The left wall of our kiosk's serving chamber is 1 mm sheet and needs a stiffening rail low down near the front. The rail must go on from inside the chamber after the wall is coated, because a long gutter is swung in past that place first.

Measure from the wall's front edge and up from the deck. Posts stand behind the wall from 0 to 40 mm and from 253 to 293 mm. The wall has two 3.2 mm pilot holes for 4.2 mm tapping screws, 58.5 and 213.5 mm from the front edge and 127 mm above the deck. A lamp's base begins at 302 mm, and another rail's lower edge is 190 mm above the deck.

Expect splashes, wiping and the odd knock from a hand, but no steady load. We build 300 a year.

A shallow channel, open towards the wall, stiffens thin sheet with little material. I fold it from 1.2 mm DC01 after laser cutting, and coat it by itself because it goes on after the wall is coated.

The channel is 30 mm wide and stands 10 mm off the wall. At 290.5 mm long it starts 5 mm behind the front edge, bridges both posts and stops 7 mm short of the lamp's base.

One side carries on as a 16 mm flange that lies flat on the wall above the channel. Both screws go through this flange, so their heads face the chamber and a screwdriver reaches them straight on. The 5 mm holes give the 4.2 mm screws some play against the pilots. The other side ends on the wall without a flange, which saves a bend and a second row of screws.

The part in CadQuery (millimetres):

```python
"""Lower wall rail. Its own y points down, and its z runs back from its front end.
The origin lies on the wall, 5 behind the wall's front edge (CAB_FRONT) and 103 above the deck, at the channel's middle.
Heights in the constants are from the ground, where the deck is at 540."""

import cadquery as cq

FRONT = -620
SKIN = 1.2
PANEL = 1.5
DOOR_DEPTH, DOOR_GAP = 40, 5
DOOR_IN = FRONT + PANEL
DOOR_BACK = DOOR_IN + DOOR_DEPTH
CAB_FRONT = DOOR_BACK + DOOR_GAP
WALL_RAILS = ((770, 80), (643, 30))  # height of the middle, width
WALL_CHANNEL_DEPTH, WALL_RAIL_FLANGE, WALL_RAIL_SCREWS = 10, 16, [(y, 667) for y in (-515, -360)]
UV_LAMP_Y, UV_LAMP_L = -150, 210

(z, w), depth = WALL_RAILS[1], WALL_CHANNEL_DEPTH
length = UV_LAMP_Y - (UV_LAMP_L / 2 + 8) - CAB_FRONT - 20

# The section with sharp corners: a flange on the wall, then the channel
rail = (
    cq.Workplane("XY")
    .polyline([
        (SKIN, -w / 2 - WALL_RAIL_FLANGE),
        (SKIN, -w / 2),
        (depth, -w / 2),
        (depth, w / 2),
        (0, w / 2),
        (0, w / 2 - SKIN),
        (depth - SKIN, w / 2 - SKIN),
        (depth - SKIN, -w / 2 + SKIN),
        (0, -w / 2 + SKIN),
        (0, -w / 2 - WALL_RAIL_FLANGE),
    ])
    .close()
    .extrude(length)
)

# The bends: inside corner, outside corner
bends = [
    ((SKIN, -w / 2), (0, -w / 2 + SKIN)),
    ((depth - SKIN, -w / 2 + SKIN), (depth, -w / 2)),
    ((depth - SKIN, w / 2 - SKIN), (depth, w / 2)),
]
for inside, outside in bends:
    for (x, y), radius in ((inside, SKIN), (outside, 2 * SKIN)):
        rail = rail.edges("|Z").edges(cq.selectors.NearestToPointSelector((x, y, length / 2))).fillet(radius)

# Screw holes through the flange
screw_holes = (
    cq.Workplane("YZ")
    .pushPoints([(z - height, y - CAB_FRONT - 5) for y, height in WALL_RAIL_SCREWS])
    .circle(5 / 2)
    .extrude(SKIN)
)

result = rail.cut(screw_holes)
```
